The shaft carries a servo motor's rotor and drives a gearbox at up to 3,000 rpm with 28.5 N m peak. Measured from the mounting face, forward positive, the customer's plain end is 35 +0.010/0 mm from +5 to +65 mm. A 40 mm lip seal runs between −4.5 and +3.5 mm. A 40 × 80 × 18 bearing from −25 to −7 mm locates the shaft both ways. A 30 × 62 × 16 bearing sits from −74 to −58 mm. The rotor core has a 46 H6 bore from −53 to −35 mm and goes on from the rear. An encoder coupling disc, 24 mm across, begins at −79.1 mm; its 4.09 mm wide sprung tongue reaches 3.5 mm forward and must be driven without play. The end takes 1,176 N radially at +35 mm, or 784 N axially. We need 1,500 a year.

Stress is low: over the 40 mm seat, 1,176 × 0.051 = 60 N m bends it to under 10 MPa. The bores of its neighbours set the diameters. C45 is turned from both ends, hardened under the seal and ground between centres, so all seats share one axis.

A 50 mm collar from −25 to −35 mm is the stop for both the front bearing and the core. A circlip groove, 37.5 mm in diameter, holds the bearing's other side. The seal's land is 39.96 mm, so the bearing slides over it freely.

The core seat is 46.06 mm, at least 0.038 mm tight. That gives about 70 MPa and grips 70 × π × 46 × 17 × 0.12 × 0.023 = 475 N m, so no key is needed.

The rear end is a 24 mm stub with a slot 4 mm wide and 3.8 mm deep, narrower than the tongue, which therefore springs against both flanks. The rear centre hole is sunk below the slot's floor.

The part in CadQuery (millimetres):

```python
"""Shaft."""

import math
import cadquery as cq

EDGE = 0.5  # chamfer on machined edges
LEAD_IN = (0.5, 1.2)  # radial and axial, where a tight fit begins
FRAME_Z = -18
FRAME_L = 51
REAR_Z = FRAME_Z - FRAME_L
FRONT_BEARING = (40, 80, 18)
FRONT_BEARING_Z = -7  # its front face
KEEPER_Z = FRONT_BEARING_Z - FRONT_BEARING[2]
CIRCLIP_GROOVE = (37.5, 1.85)
REAR_BEARING = (30, 62, 16)
REAR_BEARING_Z = 11  # its front face
SHAFT_D = 35.005  # 35 +0.010/0
SHAFT_TIP = 65
SHAFT_SHOULDER = 5
SEAL_LAND_D = 39.96
BEARING_FIT = 0.008  # k5
SHAFT_COLLAR_D = 50
CORE_SEAT_D = 46
CORE_SHRINK = 0.06
REAR_SHOULDER_D = 37
STUB_L = 4  # the slotted end that drives the encoder
CENTRE_RECESS = (11, 4.3)  # sinks the rear centre hole under the slot
SHAFT_ROOT_R = 0.5  # in the corner of each shoulder
CENTRE_HOLE = (5, 60)  # mouth and angle, for grinding between centres
STACK_Z = -31  # its front face
LAMINATIONS = 52
LAMINATION_T = 0.5
STACK = LAMINATIONS * LAMINATION_T
CORE_HOLLOW_DEPTH = 4  # in both faces; their rims take the putty that balances the rotor to G 2.5
COUPLING_D = 24
COUPLING_Z = REAR_Z + REAR_BEARING_Z - REAR_BEARING[2] - 0.5  # the shaft's rear shoulder
SHAFT_END = COUPLING_Z - STUB_L
SLOT_W = 4
SLOT_DEPTH = 3.8


def lean(height, degrees):
    """How far a drafted wall moves over its height."""
    return abs(height) * math.tan(math.radians(degrees))


def broken(corners):
    """The points of a half section. A corner (r, z, c) is chamfered by c; (r, z, (radial, axial)) has a lead-in."""
    points = []
    for i, (r, z, *size) in enumerate(corners):
        if not size:
            points.append((r, z))
            continue
        radial, axial = size[0] if isinstance(size[0], tuple) else size * 2
        for other_r, other_z, *_ in (corners[i - 1], corners[(i + 1) % len(corners)]):
            along_z = abs(other_z - z) > abs(other_r - r)
            points.append((r, z + math.copysign(axial, other_z - z)) if along_z else (r + math.copysign(radial, other_r - r), z))
    return points


CORE_FRONT_Z, CORE_BACK_Z = STACK_Z - CORE_HOLLOW_DEPTH, STACK_Z - STACK + CORE_HOLLOW_DEPTH  # the floors of the core's hollows
SHAFT_FRONT = [
    (SHAFT_D / 2, SHAFT_TIP, 1),
    (SHAFT_D / 2, SHAFT_SHOULDER),
    (SEAL_LAND_D / 2, SHAFT_SHOULDER, (0.6, 1.5)),
    (SEAL_LAND_D / 2, FRONT_BEARING_Z + CIRCLIP_GROOVE[1]),
    (CIRCLIP_GROOVE[0] / 2, FRONT_BEARING_Z + CIRCLIP_GROOVE[1]),
    (CIRCLIP_GROOVE[0] / 2, FRONT_BEARING_Z),
    ((FRONT_BEARING[0] + BEARING_FIT) / 2, FRONT_BEARING_Z),
    ((FRONT_BEARING[0] + BEARING_FIT) / 2, KEEPER_Z),
    (SHAFT_COLLAR_D / 2, KEEPER_Z),
]
SHAFT_REAR = [
    (SHAFT_COLLAR_D / 2, CORE_FRONT_Z),
    ((CORE_SEAT_D + CORE_SHRINK) / 2, CORE_FRONT_Z),
    ((CORE_SEAT_D + CORE_SHRINK) / 2, CORE_BACK_Z - 1.5, LEAD_IN),
    (REAR_SHOULDER_D / 2, CORE_BACK_Z - 1.5),
    (REAR_SHOULDER_D / 2, REAR_Z + REAR_BEARING_Z),
    ((REAR_BEARING[0] + BEARING_FIT) / 2, REAR_Z + REAR_BEARING_Z),
    ((REAR_BEARING[0] + BEARING_FIT) / 2, COUPLING_Z, LEAD_IN),
    (COUPLING_D / 2, COUPLING_Z),
    (COUPLING_D / 2, SHAFT_END, EDGE),
]
CENTRE_DEPTH = lean(CENTRE_HOLE[0] / 2, 90 - CENTRE_HOLE[1] / 2)
RECESS_FLOOR_Z = SHAFT_END + CENTRE_RECESS[1]
REAR_CENTRE = [(CENTRE_RECESS[0] / 2, SHAFT_END), (CENTRE_RECESS[0] / 2, RECESS_FLOOR_Z), (CENTRE_HOLE[0] / 2, RECESS_FLOOR_Z), (0, RECESS_FLOOR_Z + CENTRE_DEPTH)]
SHAFT_SECTION = [(0, SHAFT_TIP - CENTRE_DEPTH), (CENTRE_HOLE[0] / 2, SHAFT_TIP), *SHAFT_FRONT, *SHAFT_REAR, *REAR_CENTRE]
SHAFT_ROOTS = [
    (SHAFT_D / 2, SHAFT_SHOULDER),
    ((FRONT_BEARING[0] + BEARING_FIT) / 2, KEEPER_Z),
    ((CORE_SEAT_D + CORE_SHRINK) / 2, CORE_FRONT_Z),
    (REAR_SHOULDER_D / 2, CORE_BACK_Z - 1.5),
    ((REAR_BEARING[0] + BEARING_FIT) / 2, REAR_Z + REAR_BEARING_Z),
    (COUPLING_D / 2, COUPLING_Z),
]


def is_root(edge):
    return any(abs(edge.radius() - r) < 1e-3 and abs(edge.Center().z - z) < 1e-3 for r, z in SHAFT_ROOTS)


shaft = (
    cq.Workplane("XZ")
    .polyline(broken(SHAFT_SECTION))
    .close()
    .revolve(360, (0, 0, 0), (0, 1, 0))
    .edges("%CIRCLE")
    .filter(is_root)
    .fillet(SHAFT_ROOT_R)
)
slot = cq.Workplane("XY", origin=(0, 0, SHAFT_END)).box(2 * COUPLING_D, SLOT_W, SLOT_DEPTH, centered=(True, True, False))

result = shaft.cut(slot)
```
